The top layer of a skeleton watch dial is yours: four silvery arms, each different, reaching in from the edge over the open works, and leaving the centre and the small seconds clear.

Datum: dial centre, x to 3 o'clock, y to 12; heights from the frame you are glued to, which has a 28.2 mm opening.

- A track ring hides everything beyond 13.7 mm at 3 o'clock and 14.5 mm at 12. Its underside is at 0.9 mm, and coats, glue and scatter need 0.43 mm of the gap.
- A steel lip stands from 14.8 mm out at 3 o'clock and 15.6 mm at 12.
- The seconds hand sweeps a 3.3 mm radius about (0, -7.2), at 0.1 to 0.3 mm. The hour hand passes at 1.0 mm.
- Screws with 1.0 mm shanks stand at (3.5, 9.2), (11.5, 9.5), (-9.8, 11.5), (-7, -13.4), (5.6, -8.6) and (12.4, -6.5).

It carries only itself. 20,000 a year.

Four loose arms would mean four pieces to line up by hand in every watch. Joined by a rim they are one stamping, and the track ring hides the join. The rim is 0.6 mm wide. It starts 0.2 mm behind the ring's inner edge and ends 0.3 mm short of the steel lip.

The material is 0.4 mm brass, silver-plated and lacquered against tarnish. This thickness leaves 0.5 mm under the track ring, where 0.43 mm is spoken for.

The seconds hand runs at the overlay's own level, so the arms stay more than 1 mm outside its sweep. Each arm frames a window. The lower right one shows a little more of the works; behind the other three lie mostly the solid parts of the dial and the frame.

Every corner, inside and out, has a 0.2 mm radius. The arms would otherwise end in sharp points, and so would the punches, which would chip. The six screw holes are 1.1 mm. Two webs beside them come out slightly narrower than the metal is thick, so I want the first stampings checked there.

CAD program (CadQuery, mm):

```python
"""Overlay."""

from math import sqrt
import cadquery as cq

OPEN_X, OPEN_Y, OPEN_R, OPEN_BOW = 13.7, 14.5, 4.6, 130
LEDGE = 0.8
PLAY = 0.05
DIAL_T = 0.4
OVERLAY_T = 0.4
OVERLAY_RIM = 0.2
PUNCH_R = DIAL_T / 2  # the corners of dial and overlay
STUDS = [(3.5, 9.2, 75), (11.5, 9.5, 75), (-9.8, 11.5, 100), (-7, -13.4, 120), (5.6, -8.6, 125), (12.4, -6.5, 125)]  # x, y, turn of the slot
STUD_D = 1


def outline(*points):
    """A closed shape: (x, y) is reached by a line, (via x, via y, x, y) by an arc."""
    sketch = cq.Workplane("XY").moveTo(*points[0])
    for p in points[1:]:
        sketch = sketch.threePointArc(p[:2], p[2:]) if len(p) == 4 else sketch.lineTo(*p)
    return sketch.close().extrude(OVERLAY_T)


def cushion(grow):
    """The dial opening, grown all round."""
    x, y, bow = OPEN_X + grow, OPEN_Y + grow, OPEN_BOW + grow
    corner = x - bow + sqrt(bow**2 - y**2)
    return (
        outline((corner, -y), (x, 0, corner, y), (-corner, y), (-x, 0, -corner, -y))
        .edges("|Z")
        .fillet(OPEN_R + grow)
    )


def round_corners(wires):
    """Rounds every inside and outside corner of the windows, so that no punch ends in a knife edge."""
    for amount in (-PUNCH_R, 2 * PUNCH_R, -PUNCH_R):
        wires = [w for wire in wires for w in wire.offset2D(amount)]
    return wires


def stud_holes():
    return (
        cq.Workplane("XY")
        .pushPoints([stud[:2] for stud in STUDS])
        .circle(STUD_D / 2 + PLAY)
        .extrude(OVERLAY_T)
    )


upper_right = outline(
    (-4.2, 15.3), (-3.2, 13), (0.6, 11.7, 2.8, 8.4), (3.3, 8, 4, 8), (8, 8.8, 12, 7.7), (12.7, 7.4), (14.4, 8.1),
    (10.6, 12.1, 6.3, 15.3), (2.2, 15.3), (2.2, 14.6), (7, 13, 10.3, 10.7), (10.1, 10.3), (7.7, 10.4, 5.2, 10),
    (2.7, 11.6), (1.3, 13.1, -0.4, 14.2), (-0.7, 15.3),
)
upper_left = outline(
    (-14.5, 3.1), (-13.2, 3.1), (-11.8, 4.4, -10.1, 5.2), (-9.8, 8.6, -8, 11.6), (-9.2, 13.1), (-11.4, 11.5, -14.5, 8),
).cut(outline(
    (-13.6, 4.6), (-12.4, 5.4, -11.3, 5.9), (-11.3, 8.2, -10.5, 10.4), (-10.9, 10.5), (-12.4, 8.5, -13.5, 6.4),
))
lower_left = outline(
    (-14.5, -8.1), (-12.4, -6.3), (-10.6, -7.2, -8.8, -7.7), (-7.8, -10.9, -5.2, -13.2), (-5.7, -15.3), (-6.8, -15.3),
    (-10.5, -12.9, -14.5, -9),
).cut(outline(
    (-12.9, -8.4), (-12.1, -7.9), (-9.9, -8.7), (-9.3, -10.9, -7.9, -12.7), (-8.2, -13), (-10.6, -11, -12.7, -8.7),
))
lower_right = outline(
    (-0.2, -15.3), (-0.2, -13.8), (3.2, -11.7, 4.5, -8.4), (4.7, -7.8, 5.3, -7.4), (9.8, -6.8, 14.5, -3.5),
    (14.5, -8.3), (10.8, -12.3, 6.5, -15.3),
).cut(outline(
    (2.9, -14.2), (4.9, -12.1, 5.8, -9.9), (6.8, -9), (9.6, -8.5, 12.2, -7.6), (12.6, -7.7, 12.7, -8.2),
    (9.4, -11.9, 4.8, -14.5), (3, -14.5),
))

# the overlay with sharp corners
sharp = (
    cushion(LEDGE)
    .cut(cushion(OVERLAY_RIM))
    .union(upper_right)
    .union(upper_left)
    .union(lower_left)
    .union(lower_right)
    .intersect(cushion(LEDGE))
)

# its windows, punched with rounded corners
windows = (
    cq.Workplane("XY")
    .add(round_corners(sharp.faces("<Z").val().innerWires()))
    .toPending()
    .extrude(OVERLAY_T)
)

result = cushion(LEDGE).cut(windows).cut(stud_holes())
```
